In our vibrating hopper, a trough swings on two leaf springs against a fixed block. Please design that block; we build 120 hoppers a year. Zero is its lower rear edge, on the centre line. The springs are 52 wide and lean 15° toward the rear. They lie against the block's ends, 150 apart measured level. Each is clamped by a plate 18 high, whose two M5 screws are 22 up the slope and 14 off centre; the spring must bend from the plate's upper edge. An aluminium housing lies beneath, with screw holes for M6 at 28 and 118 on the centre line. A magnet 44 square stands on top, held by M4 screws at 55, 14 off centre. Side covers take M4 screws at 42 and 100, 15 up. The trough side weighs 2 kg and moves 0.5 mm each way at 50 Hz. The more the fixed side weighs, the less it shakes.

Weight is the point of this block, so it is steel: 150 x 52 x 30 mm comes to 1.84 kg, where aluminium would give 0.63. Flat bar isn't stocked 52 wide, so I mill 60 x 30 bar to that width, and saw both ends at the springs' 15°. The two cuts are parallel, so one saw setting does both, and zinc plating keeps rust off.

The height follows from the clamps. Their upper edge lies 22 + 9 = 31 mm up the slope, and a 30 mm block has a sloping face of 30 / cos 15° = 31 mm. Clamp and block end together, so the leaf is free from the same line on both its faces.

Everything screws into the block, with blind threads: M6 12 deep from below, M5 9 deep in the ends, M4 8 deep for magnet and covers. At these depths the holes from different faces don't meet.

The model, in CadQuery:

```python
"""Counterweight, placed as it lies in the hopper: the brief's zero, its lower rear edge, is at x = 85, z = 62. x runs to the front, z up."""

import math
import cadquery as cq

PITCH = {3: 0.5, 4: 0.7, 5: 0.8, 6: 1, 8: 1.25, 10: 1.5, 12: 1, 16: 1.5}
UPWARD = (0, 0, 1)
DOWNWARD = (0, 0, -1)
MOUNT_H = 15
HOPPER_H = 47
HOPPER_TOP = MOUNT_H + HOPPER_H
LEAN, DRIVE_W, DRIVE_X, DRIVE_L = 15, 52, 85, 150
WEIGHT_H = 30
LEAF_ROWS = (22, 72)
LEAF_SCREW_Y = 14
MAGNET_X = 140


def on(x, y, z, way=UPWARD, x_dir=(1, 0, 0)):
    """A plane on a face; way points out of it."""
    return cq.Plane(origin=(x, y, z), xDir=x_dir, normal=way)


def tap(body, face, places, m, depth):
    """A blind thread; its core hole goes three pitches further."""
    return (
        body.copyWorkplane(cq.Workplane(face))
        .pushPoints(places)
        .hole(m, depth)
        .pushPoints(places)
        .hole(m - PITCH[m], depth + 3 * PITCH[m])
    )


SLANT = math.tan(math.radians(LEAN))
LEAF_FACES = [
    on(
        DRIVE_X + k * DRIVE_L, 0, HOPPER_TOP,
        way=(s * math.cos(math.radians(LEAN)), 0, s * math.sin(math.radians(LEAN))),
        x_dir=(0, s, 0),
    )
    for k, s in ((0, -1), (1, 1))
]
LEAF_SCREWS = [(s * LEAF_SCREW_Y, LEAF_ROWS[0]) for s in (-1, 1)]
WEIGHT_SCREWS = [(28, 0), (118, 0)]
MAGNET_SCREWS = [(0, -14), (0, 14)]
CHEEK_SCREWS = [(42, 0), (100, 0)]


def slanted(z0, z1):
    """The side view of a block between the two leaf springs."""
    return [(DRIVE_X + k * DRIVE_L - (z - HOPPER_TOP) * SLANT, z) for k, z in ((0, z0), (1, z0), (1, z1), (0, z1))]


weight = (
    cq.Workplane("XZ")
    .polyline(slanted(HOPPER_TOP, HOPPER_TOP + WEIGHT_H))
    .close()
    .extrude(DRIVE_W / 2, both=True)
)
weight = tap(weight, on(DRIVE_X, 0, HOPPER_TOP, DOWNWARD), WEIGHT_SCREWS, 6, 12)
weight = tap(weight, on(MAGNET_X, 0, HOPPER_TOP + WEIGHT_H), MAGNET_SCREWS, 4, 8)
for s in (-1, 1):
    cheek = on(DRIVE_X, s * DRIVE_W / 2, HOPPER_TOP + WEIGHT_H / 2, (0, s, 0))
    weight = tap(weight, cheek, CHEEK_SCREWS, 4, 8)
for face in LEAF_FACES:
    weight = tap(weight, face, LEAF_SCREWS, 5, 9)

result = weight
```
